Please design the reusable cover that shuts all 96 wells of a polypropylene deep-well plate by its own grip.

Datum: plate centre in plan. Wells lie at 9 mm pitch, 12 along x and 8 along y, with A1 at x -49.5, y +31.5; each may be 0.35 mm off. Mouths are 8.2 mm square, corners R1, dividers 0.8 mm. Liquid stands 5 mm below the rims. Stay within 127.76 x 85.48 mm and 2 mm above the rims.

A thumb presses with up to 60 N over four wells; gloved fingers peel the cover off. Needles up to 0.8 mm thick pierce it within 1 mm of each well's centre, and the holes must close. Air trapped while fitting must not lift it. The user must see the wells and recognise the column 1 end.

It meets aqueous samples, 70% ethanol, -80 °C on the plate and 121 °C steam off it. We need 200,000 a year.

Grip without a clamp means a plug in every well, and steam, deep cold and self-closing holes point to silicone. I mould it in one shot from unpigmented liquid silicone, so the wells show through.

Each plug is 8.5 mm square, 0.3 mm over the mouth, because cooling to -80 °C takes about 0.17 mm. It reaches 3 mm down, 2 mm clear of the liquid. The 7.5 mm tip enters a well 0.35 mm off its place. Sloping corner facets meet the mouth only after 2 mm of travel, so most of the air escapes first. The rest lifts each plug by about 2.5 N. Friction holds 5 N on dry rims but only 1.7 N on wet ones, where the cover would lift. So a wet plate is first spun, which clears the drops from its mouths, and its rims are blotted dry from above before the cover goes on; wiping across them would carry sample from well to well. If they stay wet, the liquid must stand 8 mm down, which cuts the lift to 1.1 N.

Freezing water at the stated level is a miss. A well then holds about 1.87 ml, which grows 9% as it turns to ice and rises 2.5 mm, 0.5 mm more than the room under the plug, so it pushes the cover off. No tight plug cures this: even one that took up no room would leave 5 mm of air, which the ice halves, and at 0 °C that air lifts by about 6 N against the 5 N of dry friction. The lead engineer must choose. Either the fill for -80 °C drops to 10 mm below dry rims, about 1.5 ml, where the squeezed air lifts each plug by about 3 N, or fuller plates freeze under a vented cover, which isn't tight. I advise the lower fill.

A recess, 4.3 mm square at the top, leaves a 0.6 mm floor for the needle and walls over 2 mm thick to press on the well. Its 2 degree draft frees the mould core.

The 1 mm sheet bends easily for peeling. It measures 122 x 82 mm, with a 7.25 mm border at each end to grip and two 6 mm chamfers at column 1. The gate pad sits on the border, away from the seals.

CAD program (CadQuery, mm):

```python
"""Mat."""

import math

import cadquery as cq

PITCH = 9
COLUMNS, ROWS = 12, 8
LENGTH, WIDTH = 122, 82
SHEET = 1                    # thickness
KEY_CHAMFER = 6              # marks the corners at A1 and H1
CORNER_R = 1
PLUG = 8.5                   # straight sealing wall, 0.3 over the mouth; it gives way into the recess
PLUG_R = 1
PLUG_H = 3                   # seating stroke, until the sheet lands on the rims
TIP, LEAD_ANGLE = 7.5, 22    # lead-in that finds a well 0.35 off its place
FACETS = 9.3                 # across the tip's corner facets, along which the well's air gets out
FACET_ANGLE = 20             # the corners seal last, 0.8 before the sheet lands
TIP_R = 0.4
ROOT_R = 0.2                 # against tearing, as large as the gap between plugs allows
RECESS = 4.3
RECESS_DRAFT = 2
FLOOR = 0.6                  # thickness of the pierceable septum
FLOOR_BEVEL = 0.3
PAD_D, PAD_ANGLE = 4.2, 45
PAD_H = 0.3
TOP = PLUG_H + SHEET


def pyramid(size, angle):
    """A square that widens upward from the plug's tip."""
    top_size = size + 2 * TOP * math.tan(math.radians(angle))
    return (
        cq.Workplane("XY", origin=(0, 0, TOP))
        .rect(top_size, top_size)
        .extrude(-TOP, taper=angle)
    )


def plug():
    """One plug under its square of sheet, tip on z = 0: lead-in, corner facets and sealing wall, with no undercut."""
    root = PLUG / 2 + 0.1
    return (
        cq.Workplane("XY")
        .rect(PLUG, PLUG)
        .extrude(PLUG_H)
        .edges("|Z")
        .fillet(PLUG_R)
        .intersect(pyramid(TIP, LEAD_ANGLE))
        .intersect(pyramid(FACETS, FACET_ANGLE).rotate((0, 0, 0), (0, 0, 1), 45))
        .edges("<Z")
        .fillet(TIP_R)
        .union(
            cq.Workplane("XY", origin=(0, 0, PLUG_H))
            .rect(PITCH, PITCH)
            .extrude(SHEET)
        )
        .edges(
            cq.selectors.BoxSelector(
                (-root, -root, PLUG_H - 0.01), (root, root, PLUG_H + 0.01)
            )
        )
        .fillet(ROOT_R)
    )


def recess():
    """The hollow of one plug, from its floor up through the sheet."""
    return (
        cq.Workplane("XY", origin=(0, 0, TOP))
        .rect(RECESS, RECESS)
        .extrude(-(TOP - FLOOR), taper=RECESS_DRAFT)
        .edges("<Z")
        .chamfer(FLOOR_BEVEL)
    )


one_plug, one_recess = plug().val(), recess().val()
grid = cq.Workplane("XY").rarray(PITCH, PITCH, COLUMNS, ROWS)

pad = (
    cq.Workplane("XY", origin=(0, WIDTH / 2, TOP))
    .circle(PAD_D / 2)
    .extrude(PAD_H, taper=PAD_ANGLE)
    .intersect(cq.Workplane("XY").box(LENGTH, WIDTH, 3 * TOP))
)

mat = (
    cq.Workplane("XY", origin=(0, 0, PLUG_H))
    .rect(LENGTH, WIDTH)
    .extrude(SHEET)
    .edges("|Z and <X")
    .chamfer(KEY_CHAMFER)
    .edges("|Z")
    .fillet(CORNER_R)
    .union(pad)
    .union(grid.eachpoint(lambda loc: one_plug.moved(loc), True))
    .cut(grid.eachpoint(lambda loc: one_recess.moved(loc), True))
)

result = mat
```
